A glove box workstation stands on a rolling trolley. One long rail at the front and one at the rear carry it between the legs.
- Fits between two 40 mm square steel legs, 1,520 mm apart, flush with their front and rear faces. Its top lies level with theirs.
- Four 40 mm square cross rails meet its inner side, centred -725, 135, 231 and 655 mm from its middle. The workstation's four upright walls stand along them.
- The front rail also takes two tabs, 65 mm wide, on its outer face at -586 and 70 mm.
- Trolley, workstation and contents weigh 216 kg, shared by two rails. Allow for a rail's whole share at its middle.
- A cupboard's top lies 62 mm below the rail's upper face.
- Wiped with detergent or dilute bleach.
- 200 a year.

The rail has to join flush to 40 mm legs and carry 108 kg over 1,520 mm. I use 40 x 40 x 2 mm box section in mild steel S235, which welds to the legs and is then powder coated with the whole trolley. It leaves 22 mm above the cupboard.

With all the load at the middle, the moment is 1,060 N x 1,520 / 4 = 403 N·m. The section modulus there, less the vent hole, is about 3,200 mm³, so the stress is about 125 MPa against a yield of 235. The real load arrives at four places, which is kinder.

Both ends are sawn square, because they butt on the flat sides of the legs. Welding closes them, so a 4 mm hole in the middle of the underside lets the hot air out. Cross rails and tabs are welded on the outside and need no holes.

The part in FreeCAD (millimetres):

```python
"""Top rail. It lies along z with its middle at the origin; -Y is its underside."""

import FreeCAD as App
import Part
from FreeCAD import Vector

TROLLEY_W = 1600
TUBE, TUBE_WALL, TUBE_R = 40, 2, 4
LONG_L = TROLLEY_W - 2 * TUBE
BACK = Vector(0, 1, 0)


def rounded_bar(width, radius, length):
    """A square bar along z, centred on the origin, with its long edges rounded."""
    bar = Part.makeBox(width, width, length, Vector(-width / 2, -width / 2, -length / 2))
    long_edges = [e for e in bar.Edges if abs(e.CenterOfMass.z) < 1]
    return bar.makeFillet(radius, long_edges)


length = LONG_L

outer = rounded_bar(TUBE, TUBE_R, length)
inner = rounded_bar(TUBE - 2 * TUBE_WALL, TUBE_R - TUBE_WALL, length)
tube = outer.cut(inner)

vent = Part.makeCylinder(4 / 2, TUBE / 2, Vector(0, -TUBE / 2, 0), BACK)  # weld vent

result = tube.cut(vent)
Part.show(result)
```
